Behind the knee of a powered brace, two soft bellows push toward the joint. One rigid part must hold both at their middles and pass the push to a central pin. Datum: the pin's axis, with x across the leg and y to the rear.

- Bellows at x = ±60, y = −3. Each has a groove of 65 mm diameter, 2.6 mm wide, between soft flanges of 70 mm.
- A knuckle on the pin is 24 mm wide. It bears at y = 8, where its corners are bevelled by 1.4 mm, and its two cheeks, 2.7 mm apart, snap behind an edge at y = 25.
- The pin is 24 mm long and loose in the knuckle. It must be kept from sliding out.
- Load: 420 N toward the knee, half from each bellows.
- Sweat and light rain. 20 a year.

Groove and cheeks both call for a flat plate just under 2.6 mm, so this is a laser-cut sheet, 2.5 mm thick.

The middle carries the bending. Between y = 8 and 25 the plate is 17 mm deep, so the section modulus is 2.5 × 17² / 6 = 120 mm³. Half the load on a 60 mm arm gives 210 × 60 / 120 = 105 MPa. 7075-T6 carries that with a wide margin for the notch's corners, which are rounded to 1.5 mm.

Each bellows sits in a 65 mm hole, and its soft flange is buttoned through. The ring round it is 6 mm wide. A 24.3 mm notch takes the knuckle, and its sides shut the pin in, so no clip is needed.

The blank is tumbled, because the bellows rest on its edges, and then anodised against sweat.

The model, in CadQuery:

```python
"""Yoke. Holds both bellows at their middles, and hands their push toward the knee, 420 N when seated, to the knuckle.
The plate is drawn up from z = 0, so the pin's axis lies at z = 1.25, in the middle of its thickness."""

import cadquery as cq

WELD_AT = (60, -3)
LAND_R = 32.5
YOKE_THICK, YOKE_R, YOKE_NOTCH, YOKE_BACK, YOKE_WEB = 2.5, 38.5, 8, 25, [(14, -6), (36, -32), (52, 34)]
KNUCKLE_WIDTH = 24
SLIDE_PLAY = 0.3
INNER, OUTER = 1, -1
SIDES = (INNER, OUTER)

half = [*YOKE_WEB, (KNUCKLE_WIDTH / 2 + 2, YOKE_BACK)]
welds = [(side * WELD_AT[0], WELD_AT[1]) for side in SIDES]

notch = (
    cq.Workplane("XY")
    .center(0, YOKE_NOTCH - YOKE_BACK / 2)
    .rect(KNUCKLE_WIDTH + SLIDE_PLAY, YOKE_BACK)
    .extrude(YOKE_THICK)
    .edges("|Z")
    .fillet(1.5)
)

result = (
    cq.Workplane("XY")
    .polyline([*half, *((-x, y) for x, y in half[::-1])])
    .close()
    .extrude(YOKE_THICK)
    .pushPoints(welds)
    .circle(YOKE_R)
    .extrude(YOKE_THICK)
    .pushPoints(welds)
    .circle(LAND_R)
    .cutThruAll()
    .cut(notch)
)
```
